Design the piece that joins a bought steel wheel to the drive axle of a 58 kg nursery robot.

All distances run outboard along the axle from the shim on the outer bearing, where your piece seats.

- Axle: 20 mm, ending at 29 mm, with a 6 × 6 × 18 key centred at 18 mm. An M8 bolt with a 30 mm washer clamps you against the shim.
- Shaft seal: its lip runs on a 30 mm surface, up to 7 mm. The fixed housing, 56 mm across, ends there too.
- Wheel disc: 3 mm thick, inner face at 17 mm, bore 40.2 mm, four 6.6 mm holes on a 66 mm circle.

Peak torque is 25 N m, and the wheel carries about 290 N plus bumps. The wheel must come off without disturbing the axle. Mud and rain. Two per robot, 120 a year.

Everything here is round about one axis, so the hub is turned from aluminium bar, with its keyway broached, and hard anodised to 40 µm, with the bore, keyway and threads masked.

From the inside outward it has three steps. A 30 mm sleeve carries the seal's lip, and is polished after the hard anodising: mud under the lip would soon cut through a plain anodised layer into the soft metal. A flange of 84 mm, 8 mm thick, starts at 9 mm, which clears the housing by 2, and ends at 17 mm as the wheel's seat. A 40 mm pilot then centres the disc, so the bolts only clamp. The flange is tapped M6 right through, and the wheel comes off with four bolts.

The hub is 30 mm long against an axle end at 29, so the washer presses on the hub and not on the axle.

The key decides whether aluminium will do. At 25 N m it pushes with 25 / 0.010 = 2500 N on about 12 × 2.5 mm of flank: 83 N/mm², against a yield near 275.

The model, in build123d:

```python
"""Wheel hub, drawn about Z, which points outboard. z = 0 is the outer face of the robot's side plate; the shim, from which the brief measures, ends at z = 60."""

import math
from build123d import *

WHEEL_X = 243
DISC_T, WHEEL_PCD, HUB_PILOT = 3, 66, 40
AXLE_D = 20
AXLE_KEY = 6
SEAL_AT = 60
HUB_FLANGE = 69
HUB_END = 90
SIDE_IN, SIDE_T = 158, 8
SIDE_OUT = SIDE_IN + SIDE_T
UP = (0, 0, 1)
DOWN = (0, 0, -1)
UNDER = (Align.CENTER, Align.CENTER, Align.MAX)


def at(point, way):
    """A seat for a screw or fitting: z points out of the work."""
    return Location(Plane(point, z_dir=way))


def ring(pcd, z, count=4, start=45, flip=False):
    turns = [math.radians(start + 360 * k / count) for k in range(count)]
    return [at((pcd / 2 * math.cos(t), pcd / 2 * math.sin(t), z), DOWN if flip else UP) for t in turns]


WHEEL_MID = WHEEL_X - SIDE_OUT
WHEEL_BOLTS = ring(WHEEL_PCD, WHEEL_MID + DISC_T)


def outline(corners, mode=Mode.ADD):
    """Draws a closed outline in the open sketch. A corner is (x, y) or (x, y, radius)."""
    spots, runs = [Vector(*c[:2]) for c in corners], []
    for k, here in enumerate(spots):
        if len(corners[k]) < 3 or not corners[k][2]:
            runs.append([here])
            continue
        a, b, radius = (spots[k - 1] - here).normalized(), (spots[(k + 1) % len(spots)] - here).normalized(), corners[k][2]
        half = math.radians(a.get_angle(b)) / 2
        leg, crest = radius / math.tan(half), radius / math.sin(half) - radius
        runs.append([here + a * leg, here + (a + b).normalized() * crest, here + b * leg])
    edges = []
    for run, after in zip(runs, runs[1:] + runs[:1]):
        if len(run) == 3:
            edges.append(Edge.make_three_point_arc(*run))
        if (after[0] - run[-1]).length > 1e-6:
            edges.append(Edge.make_line(run[-1], after[0]))
    face = Face(Wire(edges))
    add(face if face.normal_at().Z > 0 else -face, mode=mode)


def lathe(profile):
    """Revolves a profile of (diameter, z) about Z. A third number is a chamfer at that corner, a fourth a radius."""
    spots, corners = [Vector(p[0] / 2, p[1]) for p in profile], []
    for k, (here, given) in enumerate(zip(spots, profile)):
        if len(given) == 3:
            corners += [tuple(here + (other - here).normalized() * given[2])[:2] for other in (spots[k - 1], spots[(k + 1) % len(spots)])]
        else:
            corners.append((here.X, here.Y, *given[3:]))
    with BuildSketch(Plane.XZ) as section:
        outline(corners)
    revolve(section.sketch, Axis.Z)


def block(x, y, z, mode=Mode.ADD):
    """A box between two values on each axis."""
    with Locations((sum(x) / 2, sum(y) / 2, sum(z) / 2)):
        Box(abs(x[1] - x[0]), abs(y[1] - y[0]), abs(z[1] - z[0]), mode=mode)


def boss(places, diameter, start, end, mode=Mode.ADD):
    """A cylinder under each seat, between two depths."""
    with Locations(*[place * Pos(0, 0, -start) for place in places]):
        Cylinder(diameter / 2, end - start, align=UNDER, mode=mode)


def drill(places, diameter, start, end):
    boss(places, diameter, start, end, Mode.SUBTRACT)


with BuildPart() as part:
    lathe([(AXLE_D + 0.02, SEAL_AT, 0.5), (30, SEAL_AT, 0.5), (30, HUB_FLANGE), (84, HUB_FLANGE, 0.5), (84, WHEEL_MID, 0.5), (HUB_PILOT, WHEEL_MID),
           (HUB_PILOT, HUB_END, 1), (AXLE_D + 0.02, HUB_END, 0.5)])
    block((0, AXLE_D / 2 + 2.8), (-AXLE_KEY / 2, AXLE_KEY / 2), (SEAL_AT, HUB_END), Mode.SUBTRACT)
    drill(WHEEL_BOLTS, 6, DISC_T, DISC_T + WHEEL_MID - HUB_FLANGE)

result = part.part
```
